In a station that coats small bearing sleeves, this part holds one sleeve upright, head up. The sleeve has a shank 8 mm across and 7 mm long under a head 14 mm across and 4 mm high, and weighs up to 20 g. Its 4 mm bore is open at the top only: a 2 mm floor closes the shank's lower end, so no air passes through the sleeve. From the mounting face as datum, the head's underside must lie 12 mm up; gripper jaws close round the head from 12.5 mm up. The mount is either a 20 mm post or a hollow shaft with a 13.5 mm end face, each with a central M6 thread at least 9 mm deep. On the shaft the sleeve turns at 300 rpm, held by air drawn down through the shaft at 0.6 bar below atmosphere. Sleeves arrive up to 0.5 mm off centre, and coating fluid may drip. Forty are needed a year.

The sleeve must find its seat, stand at an exact height and, on the shaft, be held by suction. I turn the part from brass bar. It cuts cleanly, does not rust and is kind to the sleeve.

The cup is 8.2 mm across, and its mouth opens to 9.2 mm, which catches a shank 0.6 mm off centre. It is 8 mm deep for a 7 mm shank, so the head, not the shank's end, sets the height. The 16 mm outside supports the full 14 mm head, and the rim ends 0.5 mm below the jaws.

A 2 mm hole runs down through the M6 stud. With the head closing the 9.2 mm mouth, suction holds 66 mm² × 0.06 N/mm² = 4 N, against 0.2 N of weight. The 9 mm stud has a 2 mm wide relief at its root, so the shoulder seats flat. The relief is 4.4 mm across and leaves a 1.2 mm wall round the hole.

The model, in CadQuery:

```python
"""Nest."""

import cadquery as cq

LEAD_IN = 0.5

# the workpiece
SLEEVE_POCKET = 8.2
SLEEVE_DEEP = 8

# behind a stud's thread; deep is on the diameter
RELIEF_W = 2
RELIEF_DEEP = 1.6

NEST_D = 16
NEST_H = 12
NEST_STUD = 6
NEST_STUD_L = 9
NEST_BORE = 2


def turned(points):
    """A round piece from half of its section, as (diameter, z)."""
    return (
        cq.Workplane("XZ")
        .polyline([(d / 2, z) for d, z in points])
        .close()
        .revolve(360, (0, 0), (0, 1))
    )


stud = [
    (NEST_BORE, -NEST_STUD_L),
    (NEST_STUD - 1.4, -NEST_STUD_L),
    (NEST_STUD, 0.7 - NEST_STUD_L),
    (NEST_STUD, -RELIEF_W),
    (NEST_STUD - RELIEF_DEEP, -RELIEF_W),
    (NEST_STUD - RELIEF_DEEP, 0),
]
cup = [
    (NEST_D, 0),
    (NEST_D, NEST_H),
    (SLEEVE_POCKET + 1, NEST_H),
    (SLEEVE_POCKET, NEST_H - LEAD_IN),
    (SLEEVE_POCKET, NEST_H - SLEEVE_DEEP),
    (NEST_BORE, NEST_H - SLEEVE_DEEP),
]

result = turned(stud + cup)
```
